Where a robot's mast leaves the roof there is an open gap. This part covers it, keeps the snapped-on roof cap from lifting, and carries a call button. 100 a year.

Datum: the mast's axis at the roof cap's flat top, z up.

- Mast: 100 mm square, 8 mm corners. The part slides down over it from the top.
- The cap's hole round the mast is 102 mm square. Under the cap, a sponge wiper on the roof seals against the mast.
- Glass begins on the mast at z 111 and must stay free.
- Call button: 42 mm square, stuck on the front near z 53. Its lead ends in a 12 mm plug, which mates with a socket in the mast's front at z 18 and stands 5 mm out.
- A steel peg, 8 mm across and 6 mm long, is screwed to the mast's back at z 83 once the part is in place.
- Rain, sun, heat growth; people lean and pull on it.

I form it as a tall cup from 6 mm ASA sheet and rout the mast's hole through its end. The sheet thins as it is drawn: a 250 mm square of it, 625 cm², has to cover some 1,070 cm². So 6 mm leaves about 3.5 mm on average, enough for the 3 mm wall that is drawn, where 3 mm sheet would leave only 1.75 mm. At the top edge the mast's hole leaves 1.2 mm of the drawn wall, so I measure the first cup there. The cup's slope does two jobs: it frees the part from its tool and sheds rain.

It is 132 mm wide at the roof, so it stands 15 mm beyond the cap's hole on each side, and 103 mm at the top. There the opening is 100.6 mm, 0.3 mm off the mast. The height of 108 mm ends just under the glass.

Behind the front wall, at the socket, there is about 10 mm of room, enough for the 5 mm plug and its lead. The lead's hole is 13 mm, so the plug goes through it.

At the back an 8.5 mm hole fits over the peg. The peg's screw tightens on steel, not on the plastic, so the foot cannot lift but can still grow with heat.

CAD program (build123d, mm):

```python
"""Mast foot."""

from build123d import *

WALL = 3
CAP_TOP_Z = 987
MAST_W = 100
MAST_CORNER = 8
FOOT_W = 132
FOOT_TOP_Z = 1095
CALL_Z = 1040
FOOT_SCREW_Z, FOOT_SPACER, FOOT_HOLE_D = 1070, (8, 6), 8.5  # the screw clamps a steel spacer on the tube, and that pegs the foot
CALL_LEAD_HOLE = 13
TOP = (Align.CENTER, Align.CENTER, Align.MAX)


def grown(size, by):
    """The sizes of a rounded rectangle, larger all round."""
    return size[0] + 2 * by, size[1] + 2 * by, size[2] + by


def drilled(d, depth):
    Cylinder(d / 2, depth, align=TOP, mode=Mode.SUBTRACT)


MAST_SECTION = (MAST_W, MAST_W, MAST_CORNER)
MAST_FACES = [Rot(0, 0, turn) for turn in (0, 90, 180, 270)]  # the first looks to the tail
FOOT_TOP_W, FOOT_H, FOOT_PLAY = MAST_W + 3, FOOT_TOP_Z - CAP_TOP_Z, 0.3
FOOT_SLOPE = (FOOT_W - FOOT_TOP_W) / 2 / FOOT_H
CALL = Plane((-FOOT_W / 2 + (CALL_Z - CAP_TOP_Z) * FOOT_SLOPE, 0, CALL_Z - CAP_TOP_Z), x_dir=(0, -1, 0), z_dir=(-1, 0, FOOT_SLOPE)).location


def on_mast(face, z, x=MAST_W / 2):
    return face * Plane((x, 0, z), x_dir=(0, 1, 0), z_dir=(1, 0, 0)).location


FOOT_HOLE = on_mast(MAST_FACES[0], FOOT_SCREW_Z - CAP_TOP_Z, MAST_W / 2 + FOOT_SPACER[1])


def foot_block(inset, low=0):
    with BuildPart() as block:
        for z in (low, FOOT_H + WALL + 1 - inset):
            with BuildSketch(Plane.XY.offset(z)):
                width = FOOT_W - 2 * (z * FOOT_SLOPE + inset)
                RectangleRounded(width, width, MAST_CORNER + 1 - inset)
        loft()
    return block.part


def foot_opening():
    with BuildSketch() as opening:
        RectangleRounded(*grown(MAST_SECTION, FOOT_PLAY))
    return opening.sketch


with BuildPart() as foot:
    add(foot_block(0))
    add(foot_block(WALL), mode=Mode.SUBTRACT)
    split(bisect_by=Plane.XY.offset(FOOT_H), keep=Keep.BOTTOM)
    extrude(foot_opening(), amount=FOOT_H, mode=Mode.SUBTRACT)
    with Locations(FOOT_HOLE):
        drilled(FOOT_HOLE_D, FOOT_SPACER[1])
    with Locations(CALL):
        drilled(CALL_LEAD_HOLE, 5)

result = foot.part
```
